Needed: the post that carries a satellite antenna above a shelf at the front of an outdoor rover. Heights are from the shelf's underside.

1. The shelf is 4 mm thick and has a 16.5 mm hole.
2. The antenna's flat base is at 49 mm. It has a 5/8-11 UNC thread, 19 mm deep.
3. The antenna weighs 0.39 kg; shocks reach 3 g.
4. Antenna and post must both lock, so that neither turns loose in use.
5. It stands in rain, and the antenna is taken off now and then.
6. 30 a year.

The antenna fixes the thread, so the simplest post is a 5/8-11 stud threaded over its whole working length. One nut, set with threadlocker, clamps it to the shelf and a second locks under the antenna. Two standard nuts take about 28 of the 45 mm between shelf and antenna.

Length follows from the stack: 4 mm of shelf, 45 mm of gap and 16 mm in the antenna make 65. Three millimetres stay free at the bottom of the antenna's thread, so the stud cannot jam there.

A 25 mm head, 5 mm thick, bears under the shelf. A plain round head gives a spanner no hold, so the stud can turn with the lower nut instead of being clamped. The head therefore has two flats, 22 mm across; beside the 16.5 mm hole they still leave 2.75 mm to bear on the shelf. Next to the head a relief, 12.8 mm across and 4 mm long, lets the threading tool run out. It lies wholly within the shelf, so the lower nut finds full thread right at the shelf's top.

It is turned from 303 stainless bar, which cuts freely and needs no paint on its thread. The two flats are then milled.

The part in CadQuery (millimetres):

```python
"""Antenna stud."""

import cadquery as cq

STUD_D = 15.875
STUD_L = 65
STUD_HEAD_D = 25
STUD_HEAD_T = 5
STUD_FLATS = 22  # across the head, for a spanner
STUD_RELIEF_D, STUD_RELIEF_L = 12.8, 4

r, neck = STUD_D / 2, STUD_RELIEF_D / 2

# spanner flats
head = (
    cq.Workplane("XY")
    .circle(STUD_HEAD_D / 2)
    .extrude(-STUD_HEAD_T)
    .intersect(cq.Workplane("XY").box(STUD_FLATS, 2 * STUD_HEAD_D, 4 * STUD_HEAD_T))
)

shank = (
    cq.Workplane("XY")
    .workplane(offset=STUD_RELIEF_L)
    .circle(r)
    .extrude(STUD_L - STUD_RELIEF_L)
    .faces(">Z")
    .chamfer(1.5)
)

result = head.union(cq.Workplane("XY").circle(neck).extrude(STUD_RELIEF_L)).union(shank)
```
